Two 4 mm air hoses enter the back of a robot's wrist, which tilts ±140° and drags them over the edge of its bore. Give them something kind to slide on.

Datum: the wrist housing's machined rear face, z pointing out to the rear. The face is 85 mm across, with a 62 mm bore and four M4 threads on a 73 mm circle, at 45° to the tilt axis. A shaft seal lies in that bore from z -2 inward. A hollow spindle with a 45 mm bore starts at z -3 and turns; our part stands still. The hoses form a coil 32 mm across as they pass into the spindle.

The tilt axis is at z -62, and everything must stay within 110 mm of it. Expect millions of strokes, some coolant and no lubrication. Annual quantity: 1,000.

Hoses that rub dry for millions of strokes need a smooth, slippery edge. Acetal gives that, and turning it from rod avoids a mould at 1,000 a year.

The mouth is 90 mm across and 16 mm high. Its lip has a 12 mm radius inside and out, three hose diameters, so the hoses meet no edge whichever way the wrist tilts. Its outermost corner is still within √(78² + 45²) = 90 mm of the tilt axis.

The throat is 34 mm, which passes the 32 mm coil. A 43 mm sleeve runs on to z -18, 15 mm inside the spindle, and keeps the hoses off its turning end with 1 mm of room all round. The throat flares to 40 mm at the sleeve's tip.

A 2 mm spigot centres the part in the 62 mm bore and keeps the seal from creeping out. The screw heads lie deep in the lip, at 45° to the tilt axis and so beside the hoses' path.

The model, in CadQuery:

```python
"""Bell mouth."""

import cadquery as cq

WIDE_SLIP = 0.1
CLEARANCE = {3: 3.4, 4: 4.5, 5: 5.5, 6: 6.6, 8: 9, 10: 11}
COUNTERBORE = {3: 6.5, 4: 8, 5: 10, 6: 11, 8: 15, 10: 18}
SPINDLE_SEAL = (50, 62, 7)
MOUTH_THROAT_D, MOUTH_D, MOUTH_LIP, MOUTH_H = 34, 90, 12, 16
MOUTH_PILOT = 2
MOUTH_SLEEVE = (43, 18)
MOUTH_CIRCLE = 73
MOUTH_SCREW_D, MOUTH_SCREW_GRIP = 4, 6

MOUTH_SPIGOT_R = (SPINDLE_SEAL[1] - WIDE_SLIP) / 2

mouth = (
    cq.Workplane("XZ")
    .moveTo(MOUTH_THROAT_D / 2 + 3, -MOUTH_SLEEVE[1])
    .lineTo(MOUTH_SLEEVE[0] / 2, -MOUTH_SLEEVE[1])
    .lineTo(MOUTH_SLEEVE[0] / 2, -MOUTH_PILOT)
    .lineTo(MOUTH_SPIGOT_R, -MOUTH_PILOT)
    .lineTo(MOUTH_SPIGOT_R, 0)
    .lineTo(MOUTH_D / 2, 0)
    .lineTo(MOUTH_D / 2, MOUTH_H - MOUTH_LIP)
    .tangentArcPoint((MOUTH_D / 2 - MOUTH_LIP, MOUTH_H), relative=False)
    .lineTo(MOUTH_THROAT_D / 2 + MOUTH_LIP, MOUTH_H)
    .tangentArcPoint((MOUTH_THROAT_D / 2, MOUTH_H - MOUTH_LIP), relative=False)
    .lineTo(MOUTH_THROAT_D / 2, 8 - MOUTH_SLEEVE[1])
    .close()
    .revolve(360, (0, 0, 0), (0, 1, 0))
)

mouth = (
    mouth.faces(">Z")
    .workplane(origin=(0, 0, 0))
    .polarArray(MOUTH_CIRCLE / 2, 45, 360, 4)
    .cboreHole(CLEARANCE[MOUTH_SCREW_D], COUNTERBORE[MOUTH_SCREW_D], MOUTH_H - MOUTH_SCREW_GRIP)
)

result = mouth
```
